A guard roller on each flank of a floor robot lets it glide along walls. Please design what holds the roller to the base plate. Take the roller's upright axis as origin, x to the robot's rear and y outward. The roller is a 75 x 24 mm skate wheel whose inner sleeve is 25 mm long and takes an 8 mm bolt from above. The base plate is 5 mm thick and its edge passes about 4 mm inboard of the axis, so the roller overhangs it. It has clearance holes for M5 screws from below at (21, -20) and (-24, -33). The worst push is the robot's full thrust against a post, 312 N sideways at the roller's mid height. Splashes reach it. The left side is the mirror image. We need 1,000 a year.

The axis hangs just off the base plate, so the part is a flat tongue on top of it: three 9 mm radii round the three holes, joined by straight edges. Laser-cut steel does this without tools, and zinc plating covers the splashes.

The thickness comes from the threads. The roller's M8 bolt screws straight into the plate, and 8 mm gives it a full diameter of thread. The two M5 threads get the same depth. With no loose nuts, the roller goes on from above and the plate is fixed from below.

Bending is mild. The push acts 16.5 mm above the plate's middle, so 312 × 16.5 = 5,150 N mm; on the 16 mm of plate left beside the bolt's hole that is 30 MPa.

All threads run right through, so the same piece turned over serves the left side.

The model, in FreeCAD:

```python
"""Roller bracket, right side.
The origin lies on the floor midway between the robot's drive wheels; the roller's axis stands at ROLLER_AT, and the bracket lies on the base plate at BASE_TOP."""

import FreeCAD as App
import Part
from FreeCAD import Vector

BASE_Z = 70
BASE = 5
BASE_TOP = BASE_Z + BASE
ROLLER_AT = (-122, 325)
ROLLER_SCREWS = [(-101, 305), (-146, 292)]
ROLLER_PLATE = 8


def holes(piece, points, d, z0, z1):
    """Upright holes from z0 to z1 in the piece."""
    return piece.cut([rod(Vector(p[0], p[1], z0), Vector(0, 0, 1), d, z1 - z0) for p in points])


def rod(at, way, d, length):
    return Part.makeCylinder(d / 2, length, at, way)


corners = [Vector(x, y, BASE_TOP) for x, y in [ROLLER_AT, *reversed(ROLLER_SCREWS)]]
triangle = Part.Face(Part.makePolygon(corners + corners[:1]))
outline = triangle.makeOffset2D(9)
bracket = outline.extrude(Vector(0, 0, ROLLER_PLATE))
bracket = holes(bracket, ROLLER_SCREWS, 5, BASE_TOP, BASE_TOP + ROLLER_PLATE)
bracket = holes(bracket, [ROLLER_AT], 8, BASE_TOP, BASE_TOP + ROLLER_PLATE)

result = bracket
Part.show(result)
```
